- A robot thumb swings on two small ball bearings, one at each end of its carrier. This part ties a bearing's inner ring to the carrier and is the axle at that end.
- Stack, from outside: inner ring with 3 mm bore, 3 mm wide, 4.3 mm outside; spacer 1.2 mm long with 3.1 mm bore; then the carrier.
- Carrier: 3 mm bore for 2 mm, then M2.5 thread from 2.5 to 6.7 mm deep.
- The outer ring, which stands still, begins at 4.36 mm diameter. A dust cap leaves 1.4 mm above the bearing.
- Radial load: about 150 N at the bearing's middle.
- It must come out again for service.
- 80 a year.

The part has to locate, carry and clamp at once, so I make it a shoulder screw, turned from 420 stainless bar, then hardened and ground.

The shoulder is 2.995 mm in diameter and 5.8 mm long. Ring and spacer take 4.2 mm, and the last 1.6 mm enters the carrier's bore. That bore is 2 mm deep, so the shoulder never bottoms and the head always clamps the stack. The load acts 2.7 mm from the carrier: 150 × 2.7 = 405 N mm, or about 150 MPa in the 3 mm section. Hardened steel carries that easily, and the thread sees only clamping force.

The head is 4.2 mm across, so it presses on the inner ring and stays clear of the outer one. It is 1.2 mm high, to fit under the dust cap. A socket wouldn't leave enough metal in so small a head, so a slot 0.8 mm wide and 0.6 mm deep takes a screwdriver. A 1.9 mm neck gives the threading tool its run-out.

CAD program (CadQuery, mm):

```python
"""Carrier pin. A shoulder screw: it clamps a bearing's inner ring and spacer to the carrier."""

import cadquery as cq

LEAD_IN = 0.3
RUN_OUT = 0.9
PIN_D = 3
CARRIER_THREAD = 2.5
CARRIER_THREAD_L = 3.3
DRIVER_SLOT = (0.8, 0.6)
AXLE_HEAD_D = 4.2
FAR = 120


def pin_profile(head_d, head_t, *steps):
    """A headed pin as (radius, z), its head above z = 0; steps are (diameter, length) from the head on."""
    corners, z = [(head_d / 2 - 0.2, head_t), (head_d / 2, head_t - 0.2), (head_d / 2, 0)], 0
    for d, length in steps:
        corners += [(d / 2, z), (d / 2, z - length)]
        z -= length
    return corners[:-1] + [(d / 2, z + LEAD_IN), (d / 2 - 0.15, z)]


(width, depth), top = DRIVER_SLOT, 1.2
profile = pin_profile(AXLE_HEAD_D, top, (PIN_D - 0.005, 5.8), (1.9, RUN_OUT), (CARRIER_THREAD, CARRIER_THREAD_L))

pin = (
    cq.Workplane("XZ")
    .polyline([(0, profile[0][1]), *profile, (0, profile[-1][1])])
    .close()
    .revolve(360, (0, 0), (0, 1))
)
slot = cq.Workplane("XY", origin=(0, 0, top - depth)).rect(width, 2 * FAR).extrude(depth)

result = pin.cut(slot)
```
